- Holds the screen and four controls in the rear door of a driverless forklift, safe from knocks.
- The door is 3 mm aluminium, bowed outward to a radius of 5,122. At the console it leans 7.4° from upright, and it can be cut out to suit.
- Datum: the door's outer surface at the console's middle.
- Touch panel: frame 330 × 225, body 298 × 193 and 45 deep, four M4 fixings 314 × 208 apart.
- Four controls for standard 22 mm holes: emergency stop with a 40 mm head, key switch, two push buttons. The tallest stands 39 above its mounting face.
- Neither screen nor controls may project past the door's surface.
- One person lifts the door off.
- Damp air, wiped down weekly.
- 40 a year.

The controls have to sit behind the door's surface, so the console is a tray. The stop button needs 39 mm. With the mounting face 43 behind the datum, its head stays about 3 mm inside the bowed skin at the height of the buttons.

The tray is 400 × 320. The screen takes the upper part, 35 above the middle, in an opening of 300 × 195, and the controls share a row 115 below the middle, in 22.5 holes. The stop is at one end, 90 from its neighbour, so a hand finds it without touching the key.

It is 2 mm 5052 aluminium, laser cut with its four sides folded up; the same metal as the door, so it can be welded in. Over 320 mm the door's bow falls away by 2.5 mm. The rim is 47 high and stands 2 to 4.5 proud of the skin, which gives the weld an edge all round. Sides no longer than their bends would stop 6 short of each corner and leave a slot 5.7 wide up the tray's whole depth, through which wiping water would run into the door. So above the bends the long sides run on by 6 at each end and the short ones by 4, until they meet. The corners are welded tight over a backing bar, which lets the weld fill the 4 × 4 hole at the foot of each, and are dressed flush outside, so that the tray enters the door's cut-out. The lower side slopes inward with the door's lean, so water can stand on it up to 6 deep until it is wiped out; the holes for the controls start 32 above that side. Four holes take pressed-in M4 nuts for the screen.

The model, in build123d:

```python
"""Console. Tray for screen and buttons, welded into the upper door.

The origin is the middle of the floor's back, 45 behind the datum; z points out of the door and y up along it.
"""

from build123d import *

CONSOLE_W = 400
CONSOLE_H = 320
CONSOLE_DEPTH = 45
CONSOLE_T = 2
SCREEN_V, SCREEN_W, SCREEN_H, SCREEN_RIM = 35, 330, 225, 16
SCREEN_FIXING = [(u * 157, SCREEN_V + v * 104) for u in (-1, 1) for v in (-1, 1)]
BUTTON_V, BUTTON_U = -115, {"stop": 140, "key": 50, "reset": -30, "start": -100}
CLINCH = {4: (7.9, 2, 5.4), 6: (11, 4, 8.7)}  # self-clinching nuts: diameter, height, hole in the sheet
CUT = Mode.SUBTRACT
STANDING = (Align.CENTER, Align.CENTER, Align.MIN)


def boss(d, z0, z1, points=((0, 0),), mode=Mode.ADD):
    """Upright cylinders from z0 to z1."""
    with Locations(*[(u, v, z0) for u, v in points]):
        Cylinder(d / 2, z1 - z0, align=STANDING, mode=mode)


def folded(points, radii, t):
    """Section of a folded sheet: one face runs through the points with those radii, the metal lies to its left."""
    with BuildSketch() as section:
        with BuildLine():
            FilletPolyline(*points, radius=radii)
            offset(amount=t, side=Side.LEFT)
        make_face()
    return section.sketch


u, v, rim, r = CONSOLE_W / 2, CONSOLE_H / 2, CONSOLE_DEPTH + 2, 2 * CONSOLE_T
with BuildPart() as tray:
    extrude(Plane.XZ * folded([(-u, rim), (-u, 0), (u, 0), (u, rim)], r, CONSOLE_T), amount=v - r - CONSOLE_T, both=True)
    extrude(Plane.YZ * folded([(-v, rim), (-v, 0), (v, 0), (v, rim)], r, CONSOLE_T), amount=u - r - CONSOLE_T, both=True)
    with BuildSketch(Plane.XY.offset(r)):  # above the bends the sides run on and meet, and the corners are welded tight
        Rectangle(CONSOLE_W, CONSOLE_H)
        Rectangle(CONSOLE_W - 2 * CONSOLE_T, CONSOLE_H - 2 * CONSOLE_T, mode=CUT)
    extrude(amount=rim - r)
    with BuildSketch():
        with Locations((0, SCREEN_V)):
            RectangleRounded(SCREEN_W - 2 * SCREEN_RIM + 2, SCREEN_H - 2 * SCREEN_RIM + 2, 2)
    extrude(amount=CONSOLE_T, mode=CUT)
    boss(22.5, 0, CONSOLE_T, [(u, BUTTON_V) for u in BUTTON_U.values()], CUT)  # IEC 60947-5-1
    boss(CLINCH[4][2], 0, CONSOLE_T, SCREEN_FIXING, CUT)

result = tray.part
```
